One of the two ends of a piston for a 32 mm bore, 8 bar, 2 m/s. Distances are from the piston's middle along the bore axis.

The hub it plugs into has a 15 mm bore and ends at 18; a 4 mm pin crosses it level at 10, square to the axis. The air pushes it onto the hub with 643 N. The load also presses it across the bore with up to 530 N, taken by guide tape 15 wide and 1.5 thick.

It carries a lip seal, 23 × 32 × 5.5 mm, and at the nose a cushion seal, 12 × 18 × 4.8 mm. The nose stops on the cap at 57.5, inside a 25 mm recess, 5.5 deep. A 12 mm tube then reaches 28 mm into it.

A sealing band, 9.2 mm wide, runs over the top. It must slope up from 8.2 above the axis at 22.5 to the bore's wall at 40, with both bends rounded to 20 mm, and be level where the lip seal begins. A guide on the hub, with a foot 9.8 mm wide, reaches over the band to 26 and holds it down.

-20 to 80 °C, dry or oiled air. 2,400 a year.

The band's curved ramp decides the process: cutting it 2,400 times a year would be slow, so the piece is moulded in glass-filled nylon. Moulding alone won't hold the fits, so stub, tape seat, land and seal grooves are turned afterwards.

The stub is 14.97 mm across. With 530 N at the tape's middle, 7.6 mm from the hub, its hollow root sees about 14 MPa. The pin only keeps it in, since air pushes it home.

The tape's seat is 28.84 mm, which leaves 0.16 mm of play in the bore for the nylon to grow into at 80 °C. The land that backs the lip seal is 31.6 mm and runs clear.

The ramp is crowned to the bore's curve and bears under the band's two ribs, either side of a 4 mm slot, not under its thin edges. Inside, a 13 mm room, 32.5 mm deep, takes the tube. Four slots across the nose let air reach the piston's face for the return stroke. Coring keeps the walls even.

The part in build123d (millimetres):

```python
"""Piston end."""

from math import radians, tan
from build123d import *

BORE = 32
END_TO_CENTRE = 77.5  # cylinder's end face to the piston's middle at the end of the stroke
CAP_T = 20
BORE_Z = 32
DRAFT = 0.6
SLOPE = tan(radians(DRAFT))
DRILL_POINT = 118
CORD_Z = 48.8
BAND_DIP, BAND_HIGH_X, BAND_LOW_X, BAND_BEND_R = 7.8, 40, 22.5, 20  # the band's way over the piston
TUBE_D = 12
BODY_L = 36
HUB_BORE = 15
RAMP_ANGLE = 30  # of the lead-ins
PIN_D = 4
PIN_X = 10
PIN_LEAD_IN = 0.4
NOSE_X = END_TO_CENTRE - CAP_T
NOSE_D, FLANGE_D, FLANGE_X, FLANGE_T = 23, 26.5, 50, 1.5
SEAL_SEAT_D, SEAL_GROOVE_W = 23, 5.8
SEAL_X = FLANGE_X - SEAL_GROOVE_W
LAND_D = BORE - 0.4  # backs the seal, and runs clear
TAPE_W = 15
TAPE_T = 1.5
TAPE_PLAY = 0.16
TAPE_SEAT_D = BORE - 2 * TAPE_T - TAPE_PLAY  # turned to suit the gauged bore of each lot of barrels
LAND_X = BODY_L / 2 + TAPE_W + 0.2
CORE_FROM_R, CORE_TO_R, CORE_X, CORE_RIB, CORE_EDGE_Y = 9.2, 12.3, 42.2, 2, 6.4
STUB_D, STUB_X, STUB_LEAD_IN, STUB_CORE_D, STUB_CORE_X = HUB_BORE - 0.03, 0.3, 0.8, 9, 22.3
RAMP_W, RAMP_SLOT_W, RAMP_PLAY = 9.6, 4, 0.05
RAMP_DROP = 0.3  # the ramp's low end lies clear of the band, where the band guide holds it down
MOUTH_D, CAVITY_D, CAVITY_X = 16, TUBE_D + 1, 25
CUSHION_GROOVE_D, CUSHION_GROOVE_W, CUSHION_LIP = 18, 4.8, 2  # housing of a 12 x 18 x 4.8 cushion seal
CUSHION_SEAL_X = NOSE_X - CUSHION_LIP - CUSHION_GROOVE_W
NOSE_SLOT_W, NOSE_SLOT_DEPTH = 2.5, 1.2
DOWN = (Align.CENTER, Align.CENTER, Align.MAX)


def point_length(d):
    """Length of a twist drill's point."""
    return d / 2 / tan(radians(DRILL_POINT / 2))


def aim(at, along):
    """Puts a piece's origin at a point, with its z along a direction."""
    return Plane(at, z_dir=along).location


def hole(at, along, d, depth, point=True, mouth=0):
    """The room that a drill leaves: full size to depth, with or without its point, and with a 45 degree mouth."""
    lip = [(d / 2 + mouth, 0), (d / 2, mouth)] if mouth else [(d / 2, 0)]
    with BuildPart(mode=Mode.PRIVATE) as room:
        with BuildSketch(Plane.XZ):
            Polygon((0, 0), *lip, (d / 2, depth), (0, depth + point_length(d) * point), align=None)
        revolve(axis=Axis.Z)
    return aim(at, along) * room.part


def piston_outline():
    """(x, radius) of the finished outside: stub, guide ring's seat, land, seal groove, flange and nose."""
    back = BODY_L / 2
    return [(STUB_X, STUB_D / 2 - STUB_LEAD_IN * tan(radians(RAMP_ANGLE))), (STUB_X + STUB_LEAD_IN, STUB_D / 2), (back, STUB_D / 2), (back, TAPE_SEAT_D / 2),
            (LAND_X, TAPE_SEAT_D / 2), (LAND_X, LAND_D / 2), (SEAL_X, LAND_D / 2), (SEAL_X, SEAL_SEAT_D / 2),
            (FLANGE_X, SEAL_SEAT_D / 2), (FLANGE_X, FLANGE_D / 2), (FLANGE_X + FLANGE_T / 2, FLANGE_D / 2), (FLANGE_X + FLANGE_T, FLANGE_D / 2 - FLANGE_T / 2),
            (FLANGE_X + FLANGE_T, NOSE_D / 2), (NOSE_X, NOSE_D / 2 - 0.1)]


def piston_cavity():
    """(x, radius) of the room for the cushion tube, from the nose inward. Its step backs the cushion seal to within 0.5 of the tube."""
    return [(NOSE_X, MOUTH_D / 2 + 0.1), (CUSHION_SEAL_X, MOUTH_D / 2), (CUSHION_SEAL_X, CAVITY_D / 2),
            (CAVITY_X, CAVITY_D / 2 - (CUSHION_SEAL_X - CAVITY_X) * SLOPE), (CAVITY_X, 0)]


def piston_body(outline):
    """A piston end as moulded, with that outline: band ramp, coring and nose slots."""
    back, high = BODY_L / 2 - 1, CORD_Z - BORE_Z
    low = high - BAND_DIP - RAMP_DROP
    with BuildPart(mode=Mode.PRIVATE) as body:
        with BuildSketch():
            Polygon((outline[0][0], 0), *outline, *piston_cavity(), align=None)
        revolve(axis=Axis.X)
        # Ramp on which the inner band rises into its seat, crowned like the bore so that it bears under the ribs and not on the lips
        with BuildPart(mode=Mode.SUBTRACT):
            with BuildLine(Plane.XZ) as way:
                FilletPolyline((back, low), (BAND_LOW_X, low), (BAND_HIGH_X, high), (FLANGE_X, high), radius=BAND_BEND_R)
            with BuildSketch(Plane.YZ.offset(back)):
                Rectangle(RAMP_W + 2, BORE / 2 + 2, align=(Align.CENTER, Align.MIN))
                with Locations((0, low - high - RAMP_PLAY)):
                    Circle(BORE / 2, mode=Mode.SUBTRACT)
            sweep(path=way.wires()[0])
            with BuildSketch():
                flare = RAMP_W / 2 + (SEAL_X - back) * SLOPE
                Polygon((back, -flare), (SEAL_X, -RAMP_W / 2), (SEAL_X, RAMP_W / 2), (back, flare), align=None)
            extrude(amount=BORE, mode=Mode.INTERSECT)
        # Coring between hub and skirt, down the middle of the ramp, and in the stub
        with BuildSketch(Plane.YZ.offset(back)) as coring:
            Circle(CORE_TO_R)
            Circle(CORE_FROM_R, mode=Mode.SUBTRACT)
            Rectangle(2 * CORE_EDGE_Y, BORE, align=(Align.CENTER, Align.MIN), mode=Mode.SUBTRACT)
            Rectangle(2 * BORE, CORE_RIB, mode=Mode.SUBTRACT)
            Rectangle(CORE_RIB, 2 * BORE, mode=Mode.SUBTRACT)
            with Locations((0, CORE_FROM_R)):
                Rectangle(RAMP_SLOT_W, BORE, align=(Align.CENTER, Align.MIN))
            fillet(coring.vertices(), 0.8)
        extrude(amount=CORE_X - back, taper=DRAFT, mode=Mode.SUBTRACT)
        with BuildSketch(Plane.YZ):
            Circle(STUB_CORE_D / 2)
        extrude(amount=STUB_CORE_X, taper=DRAFT, mode=Mode.SUBTRACT)
        # Slots that let air out of the nose while it rests on the cap
        with BuildSketch(Plane.YZ.offset(NOSE_X)):
            Rectangle(BORE, NOSE_SLOT_W, rotation=45)
            Rectangle(BORE, NOSE_SLOT_W, rotation=-45)
        extrude(amount=-NOSE_SLOT_DEPTH, mode=Mode.SUBTRACT)
    return body.part


# Carries the guide ring and both seals, and lifts the inner band into its seat
# Its stub in the hub's bore takes the guide loads; the pin only keeps it there
with BuildPart() as piston:
    add(piston_body(piston_outline()))
    with Locations(Plane.YZ.offset(NOSE_X - CUSHION_LIP)):
        Cylinder(CUSHION_GROOVE_D / 2, CUSHION_GROOVE_W, align=DOWN, mode=Mode.SUBTRACT)
    for side in (-1, 1):
        add(hole((PIN_X, side * STUB_D / 2, 0), (0, -side, 0), PIN_D, STUB_D / 2, point=False, mouth=PIN_LEAD_IN), mode=Mode.SUBTRACT)

result = piston.part
```
